An air cylinder slows its piston by letting trapped air escape past an adjustable needle. Please design that needle. Measured down from the cap's top face, its hole has an M8×1 thread to 12.5 mm, then a 6.5 mm bore, and ends on the edge of a 4 mm outlet hole 26.2 mm down. Air enters from the side through a 3 mm hole centred 23.5 mm down. A 4×1.5 mm O-ring must seal above that inlet. Allow for 12 bar. The fitter adjusts with a screwdriver through a 5.5 mm hole in a housing that stands 2 mm above the cap, and the needle must not come out through it. The setting must hold under vibration. We use 1,000 a year.

Fine adjustment and a sure seal are the task. The needle is turned from brass C360 bar, which cuts cleanly and runs well in an aluminium thread.

The tip tapers from 4.6 to 2.5 mm over 6 mm. With a 1 mm pitch, each turn changes the diameter in the outlet's edge by 0.35 mm. With its top 1 mm below the cap's face, the needle stands about one and a half turns open.

Above the tip, a 6.4 mm land guides it in the 6.5 mm bore. The O-ring groove is 4.1 mm across, which squeezes the 1.5 mm cord to 1.2 mm. That seals, and its friction holds the setting.

The 8 mm threaded head is wider than the 5.5 mm access hole, so the housing stops the needle before it leaves its thread. A slot 1.2 mm wide and 1.6 mm deep takes the screwdriver.

The model, in build123d:

```python
"""Cushion needle."""

from build123d import *

EDGE = 0.5
NEEDLE_THREAD = 8
NEEDLE_HEAD_L, NEEDLE_LAND_D, NEEDLE_LAND_END = 8, 6.4, 20.5
NEEDLE_STEM_D, NEEDLE_STEM_END, NEEDLE_TIP_D, NEEDLE_L = 4.6, 22, 2.5, 28
NEEDLE_CORD = 1.5
NEEDLE_GROOVE_D, NEEDLE_GROOVE_W, NEEDLE_GROOVE_AT = 4.1, 2, 17.7
NEEDLE_SLOT_W, NEEDLE_SLOT_DEPTH = 1.2, 1.6


def needle_outline():
    """The needle's outside as (z, radius), from its tip to its top at z = 0."""
    head, land, stem = NEEDLE_THREAD / 2, NEEDLE_LAND_D / 2, NEEDLE_STEM_D / 2
    return [(-NEEDLE_L, NEEDLE_TIP_D / 2), (-NEEDLE_STEM_END, stem), (-NEEDLE_LAND_END, stem), (-NEEDLE_LAND_END, land - 0.3),
            (EDGE - NEEDLE_LAND_END, land), (-NEEDLE_HEAD_L, land), (head - land - NEEDLE_HEAD_L, head), (0, head)]


with BuildPart() as needle:
    with BuildSketch(Plane.XZ):
        Polygon((0, -NEEDLE_L), *[(r, z) for z, r in needle_outline()], (0, 0), align=None)
        with Locations((NEEDLE_GROOVE_D / 2, -NEEDLE_GROOVE_AT)):
            Rectangle(NEEDLE_CORD, NEEDLE_GROOVE_W, align=(Align.MIN, Align.CENTER), mode=Mode.SUBTRACT)
    revolve(axis=Axis.Z)
    Box(2 * NEEDLE_THREAD, NEEDLE_SLOT_W, 2 * NEEDLE_SLOT_DEPTH, mode=Mode.SUBTRACT)

result = needle.part
```
